- Closes a shallow pocket in the side of a robot's forearm. One side holds greased gears, the other cables; both pockets have the same rim.
- Datum: the wrist's bending axis, x toward the elbow, y across.
- Rim's outer edge: y = ±60 from x = −62 to 178, narrowing to ±28 at x = 230; front corners rounded to about 42 mm.
- Pocket: 55 mm radius round the datum, then ±48 mm to x = 160, narrowing to ±20 at x = 215.
- M4 threads at (−54, ±31), (−34, ±52), (34, ±53), (104, ±53), (171, ±51), (221, ±24).
- A gasket, 0.8 mm thick when squeezed, lies between. Parts inside stand up to 0.4 mm above the rim.
- Grease must go in at one end while air leaves at the other.
- Coolant mist outside, knocks from workpieces.
- 4,000 a year.

The tallest part inside stays 0.4 mm below the squeezed gasket's outer face, so a flat plate clears it and no dish has to be pressed.

The plate is 5 mm of 5052-H32. That keeps it stiff between screws up to 70 mm apart, so the gasket stays squeezed. It also gives six turns of M5 thread, so the filling and vent plugs need no bosses. Steel of that thickness would weigh three times as much at the end of the arm.

Its outline follows the rim. Outline, twelve 4.5 mm holes and both plug threads are symmetrical about the x axis, so one piece fits either side of the forearm. The plugs sit at x = −39 and 209, one near each end of the pocket, so grease pushed in at one drives the air out at the other.

Laser cutting makes outline and holes in one go; only the two M5 threads are left to tap.

The model, in CadQuery:

```python
"""Side cover."""

import cadquery as cq


def both_sides(spots):
    """Each spot, and its mirror image across the x axis."""
    return [*spots, *[(x, -y, *rest) for x, y, *rest in reversed(spots)]]


CLEARANCE = {3: 3.4, 4: 4.5, 5: 5.5, 6: 6.6, 8: 9, 10: 11, 12: 13.5}  # ISO 273, medium
FORK_NOSE = -62
FORK_HIGH = 60
BOX_END, FACET_END, FACET_HIGH, SIDE_COVER = 178, 230, 28, 5
GASKET_SQUEEZED = 0.8
SIDE_COVER_SPOTS = both_sides([(-54, 31), (-34, 52), (34, 53), (104, 53), (171, 51), (221, 24)])
SCREW_D = 4
PLUG_D = 5
PLUG_SPOTS = [(-39, 0), (209, 0)]

# (x, y, corner radius)
SIDE_COVER_OUTLINE = both_sides([(FORK_NOSE, FORK_HIGH, 42), (BOX_END, FORK_HIGH, 12), (FACET_END, FACET_HIGH, 8)])

cover = (
    cq.Workplane("XY", origin=(0, 0, GASKET_SQUEEZED))
    .polyline([(x, y) for x, y, radius in SIDE_COVER_OUTLINE])
    .close()
    .extrude(SIDE_COVER)
)
for x, y, radius in SIDE_COVER_OUTLINE:
    corner = cq.selectors.NearestToPointSelector((x, y, GASKET_SQUEEZED + SIDE_COVER / 2))
    cover = cover.edges(corner).fillet(radius)

cover = (
    cover.faces(">Z")
    .workplane(origin=(0, 0, 0))
    .pushPoints(SIDE_COVER_SPOTS)
    .hole(CLEARANCE[SCREW_D])
    .faces(">Z")
    .workplane(origin=(0, 0, 0))
    .pushPoints(PLUG_SPOTS)
    .hole(PLUG_D)
)

result = cover
```
